We need the base of a floor-mounted robot arm: the piece between its hollow column and the customer's stand. Datum: shoulder axis at x = y = 0, stand face at z = 0, front toward −x.

- Stand: bolts in 16 mm holes at (±100, ±100), tightened from above with the column in place; two 6 mm pins at (−100, ±74). Pad 300 × 260.
- Column: stands on z = 16, outline x −105 to 130, y ±85, front corners cut from (−62, ±85) to (−98, ±45). Its end has M8 threads at (−38, ±76), (40, ±76) and (120, ±76), and 6 mm dowels at (0, ±77) that reach 8 mm down.
- Two inner brackets stand on the same face, held by M5 screws at (−40, ±30), (4, 36) and (4, 58).

It carries up to 1400 N m of tilt in any direction, when the tool jams, and 400 N m about the axis. Column, brackets and stand are earthed through it. Indoors, dry. 1,500 a year.

Everything here is a flat face or a hole square to it, so I mill it from 6061-T6 plate, 16 mm thick. At 256 × 232 mm it fits the pad and leaves metal round the stand bolts.

Tilt along a diagonal is the worst: it pulls one bolt with 1400 / 0.283 = 4.9 kN. The column can lift the plate only by its screws, and the front bolts stand furthest from one, 66 mm. From that screw it is 40 mm to the plate's edge, so a strip 80 mm wide bends there, less 15 mm for the counterbore. It sees 4900 × 66 / (65 × 16² / 6) = 117 MPa, under half the alloy's yield.

The column's screws come from below. Their heads are 8 mm high, so the counterbores are 9 deep and the underside stays flat on the stand; 7 mm remains under each head. Spot faces of 28 mm seat the stand bolts and just clear the column.

The dowel holes are reamed from the top, and the stand's pin holes go right through. The plate is anodised, but the faces that carry the earth are masked and stay bare. Corners are cut by 10 mm and edges broken.

The model, in CadQuery:

```python
"""Foot plate."""

import cadquery as cq

PITCH = {3: 0.5, 4: 0.7, 5: 0.8, 6: 1.0, 8: 1.25, 16: 1.5}  # ISO 261 coarse; M16 is fine
TAP_DRILL = {3: 2.5, 4: 3.3, 5: 4.2, 6: 5.0, 8: 6.8, 16: 14.5}
CLEAR = {3: 3.4, 4: 4.5, 5: 5.5, 6: 6.6, 8: 9.0}  # ISO 273 medium
LEAD_IN, EDGE_BREAK = 0.5, 0.4  # chamfers at the mouths of fits, and on cut edges that a hand meets
DOWEL_D = 6


def pair(*points):
    """Each point and its twin across the middle plane."""
    return [(x, side * y) for x, y in points for side in (1, -1)]


def corners(x, y, about=0):
    return pair((about + x, y), (about - x, y))


FOOT_FRONT, FOOT_BACK, FOOT_HALF, FOOT_Z, FOOT_CORNER = -122, 134, 116, 16, 10
FOOT_BOLTS, FOOT_PINS, FOOT_EDGE = corners(100, 100), pair((-100, 74)), 1
FOOT_BOLT_D, FOOT_SPOT_D, FOOT_SPOT = 16, 28, 1
PED_SCREWS = pair((-38, 76), (40, 76), (120, 76))
PED_DOWELS = pair((0, 77))
STAND_SCREWS = pair((-40, 30))
PLUG_Y = 47
PLUG_SCREWS = [(4, PLUG_Y + 11), (4, PLUG_Y - 11)]

SMALLEST = cq.selectors.RadiusNthSelector(0)

plate = (
    cq.Workplane("XY")
    .box(FOOT_BACK - FOOT_FRONT, 2 * FOOT_HALF, FOOT_Z, centered=(True, True, False))
    .translate(((FOOT_FRONT + FOOT_BACK) / 2, 0, 0))
    .edges("|Z").chamfer(FOOT_CORNER)
    .faces(">Z").edges().chamfer(FOOT_EDGE)
    .faces("<Z").edges().chamfer(EDGE_BREAK)
)

# Foot bolts, spot-faced on top
plate = (
    plate.faces(">Z").workplane(origin=(0, 0, FOOT_Z))
    .pushPoints(FOOT_BOLTS).hole(FOOT_SPOT_D, FOOT_SPOT)
    .faces(">Z").edges("%CIRCLE").chamfer(EDGE_BREAK)
    .faces(">Z").workplane(origin=(0, 0, FOOT_Z))
    .pushPoints(FOOT_BOLTS).hole(FOOT_BOLT_D)
    .edges("%CIRCLE").edges(SMALLEST).chamfer(EDGE_BREAK)
)

# Foot pins, reamed through from below
plate = (
    plate.faces(">Z").workplane(origin=(0, 0, FOOT_Z))
    .pushPoints(FOOT_PINS).hole(6)
    .faces(">Z").edges("%CIRCLE").edges(SMALLEST).chamfer(EDGE_BREAK)
    .faces("<Z").edges("%CIRCLE").edges(SMALLEST).chamfer(LEAD_IN)
)

# Pedestal dowels
plate = (
    plate.faces(">Z").workplane(origin=(0, 0, FOOT_Z))
    .pushPoints(PED_DOWELS).hole(DOWEL_D, 8)
    .faces(">Z").edges("%CIRCLE").edges(SMALLEST).chamfer(LEAD_IN)
    .faces(">Z").workplane(origin=(0, 0, FOOT_Z))
    .pushPoints(PED_DOWELS).hole(DOWEL_D - 0.2, 9)
)

# Pedestal screws, counterbored from below
plate = (
    plate.faces("<Z").workplane(origin=(0, 0, 0))
    .pushPoints(PED_SCREWS).cboreHole(CLEAR[8], 15, 9)
)

# Tapped holes for the stand and the plug
plate = (
    plate.faces(">Z").workplane(origin=(0, 0, FOOT_Z))
    .pushPoints(STAND_SCREWS + PLUG_SCREWS).hole(5, 10)
    .faces(">Z").workplane(origin=(0, 0, FOOT_Z))
    .pushPoints(STAND_SCREWS + PLUG_SCREWS).hole(TAP_DRILL[5], 10 + 2 * PITCH[5])
)

result = plate
```
